Cleaning heads under a floor robot hang on pairs of parallel links, so that they stay level as they rise. Design one link that serves in every place. Datum: the pin on the robot's frame.

- Two parallel 8 mm pins, 59.9 mm apart; at both, the neighbour's cheeks stand 114 mm apart inside.
- Pins run in flanged plastic bushes: 10 mm outside, flange 15 x 1 mm.
- Swing: from 19.5 degrees below level to 14.5 above.
- The second link of a pair moves parallel, its pins 32 mm higher or lower.
- At the head's pin of the upper link a lifting eye, 12 mm wide, sits in the middle; it reaches 8 mm below the pin and continues upward.
- The head's back plate stands 15 mm beyond its pin.
- Load: up to 560 N along the link, when a head jams under the actuator's peak of 300 N. The head must not twist.

Volume is 1,200 a year, in floor dust and without grease.

Two loose bars would carry 560 N, but they would let the head twist. I join them into one channel, laser cut and folded from 3 mm mild steel, 111 mm wide outside. With a 1 mm bush flange on each side, 0.5 mm of play remains to each cheek.

The web lies below the pins, its underside 16 mm down. That leaves the middle open upward for the lifting eye, with 5 mm under it. The cheeks rise 9 mm above the pins, so the neighbouring link's web still passes. Both ends reach 9 mm beyond the pins, and the lower corner clears the head's back plate by about 2 mm when raised.

Each bush carries 280 N on the 8 x 3 mm that the cheek supports, or about 12 MPa, which plastic bears at so slow a swing. The 10 mm seats are reamed in a jig after bending, because bending would spoil the alignment of finished holes. Zinc plating comes before the reaming: 8 µm on the wall would narrow a finished seat by 0.016 mm, more than the whole H7 tolerance of 0.015 mm.

CAD program (CadQuery, mm):

```python
"""Lift link. Origin on the frame's pin; a channel, so that the head does not twist."""

import math
import cadquery as cq

PLATE = 3
LINK_RUN = 58
LIFT = 30
LINK_L = math.hypot(LINK_RUN, LIFT / 2)
CHEEK_IN = 57
LINK_HALF = 55.5
LINK_DROP = 16

# each bend has an inside radius of PLATE
inside = (
    cq.Workplane("XY", origin=(0, -9, PLATE - LINK_DROP))
    .box(2 * (LINK_HALF - PLATE), LINK_L + 18, LINK_DROP + 9, centered=(True, False, False))
    .edges("|Y and <Z")
    .fillet(PLATE)
)

link = (
    cq.Workplane("XY", origin=(0, -9, -LINK_DROP))
    .box(2 * LINK_HALF, LINK_L + 18, LINK_DROP + 9, centered=(True, False, False))
    .edges("|Y and <Z")
    .fillet(2 * PLATE)
    .cut(inside)
    .edges("|X and >Z")
    .fillet(8)
)

bores = (
    cq.Workplane("YZ")
    .pushPoints([(0, 0), (LINK_L, 0)])
    .circle(10 / 2)  # H7, for the bushes
    .extrude(CHEEK_IN, both=True)
)

result = link.cut(bores)
```
